The battery of an indoor drone rides on top of it, exposed to knocks. A cover must protect the pack and spread the pull of the straps that hold it. Datum: the deck's face at the pack's centre, x forward, y left.

- Pack: 44 x 106 x 29 mm, long side along y, 272 g, on a 2 mm pad. Some packs are up to 2.5 mm lower, and must be held as firmly.
- Foam tape, 5 mm thick and 26 mm wide, lies between pack and cover, and leaves the cells room to swell.
- Thick leads leave the pack at its -y end.
- Two 15 mm straps, 2 mm thick with 5 mm buckles on the rear side, pass over at y = ±11.5 and down through deck slots that begin at x = ±25.
- Rotor guards come within 29.5 mm of the centre along x at y = ±51, but no nearer than 36 mm at the straps and buckles. In front of the straps stands the camera's pod, from x = 28.4.
- Hard flying loads the pack with up to 15 N.
- 300 a year.

PC-ABS is tough against knocks, and moulding gives a light, even 1.6 mm shell. The hood is 50 x 113 mm at its rim, so the straps drop straight into their slots, and it clears the guards by 4.5 mm. In front the straps reach x = 27, which leaves 1.4 mm to the camera's pod. At the rear the buckles reach x = -30, 6 mm clear of the guards.

The roof is arched, which spreads the straps' pull. Under its crown 3.4 mm is left above the pack, so the 5 mm foam is squeezed by about a third there. The rim stops 3 mm above the deck. A pack 2.5 mm lower is therefore still clamped, with 0.5 mm to spare.

The -y end is open for the leads, between two lips that keep the pack from sliding out. They widen from 3 mm at the rim to about 4 mm at the roof. That 3° lean lets the mould's halves shut on each other along the opening, so no slide is needed. The other walls have 1° of draft.

The part in build123d (millimetres):

```python
"""Battery hood."""

import math
from build123d import *

draft = 1
hood_w, hood_l, hood_side, hood_crown, hood_wall = 50, 113, 32.5, 36, 1.6
hood_lift = 3
hood_lip = 3
hood_blend = 1
hood_lip_lean = 3  # the lips' edges, along which the mould's halves shut on each other


def hood_section(bottom, grow=0):
    """The hood's arched outside, from the deck's face."""
    half = hood_w / 2 + grow
    eave = half - (hood_side - hood_lift) * math.tan(math.radians(draft))
    skirt = [(half, hood_lift), (half, bottom)] if bottom < hood_lift else [(half, hood_lift)]
    with BuildSketch() as section:
        with BuildLine():
            Polyline((eave, hood_side + grow), *skirt, *[(-x, z) for x, z in reversed(skirt)], (-eave, hood_side + grow))
            ThreePointArc((eave, hood_side + grow), (0, hood_crown + grow), (-eave, hood_side + grow))
        make_face()
    return section.sketch


def hood_room():
    """The pack's room: closed at the left end, with two lips at the open right end."""
    inner, end = hood_w / 2 - hood_wall, hood_l / 2 - hood_wall
    with BuildPart() as room:
        with BuildSketch(Plane.XY.offset(hood_lift)):
            Rectangle(2 * inner, 2 * end)
        extrude(amount=hood_crown, taper=draft)
        with BuildSketch(Plane.XY.offset(hood_lift)), Locations((0, -end)):  # the opening between the lips
            Rectangle(2 * (inner - hood_lip), 20)
        extrude(amount=hood_crown, taper=hood_lip_lean)
        extrude(Plane.XZ * hood_section(-1, 1 - hood_wall).moved(Pos(0, -1)), hood_l, both=True, mode=Mode.INTERSECT)
        fillet([e for e in room.edges() if e.center().Z > hood_lift + 1 and e.center().Y > 1 - end], hood_blend)
    return room.part


with BuildPart() as hood:
    with BuildSketch(Plane.XY.offset(hood_lift)):
        Rectangle(2 * hood_w, hood_l)
    extrude(amount=hood_crown + 1, taper=draft)
    extrude(Plane.XZ * hood_section(hood_lift), hood_l, both=True, mode=Mode.INTERSECT)
    add(hood_room(), mode=Mode.SUBTRACT)

result = hood.part
```
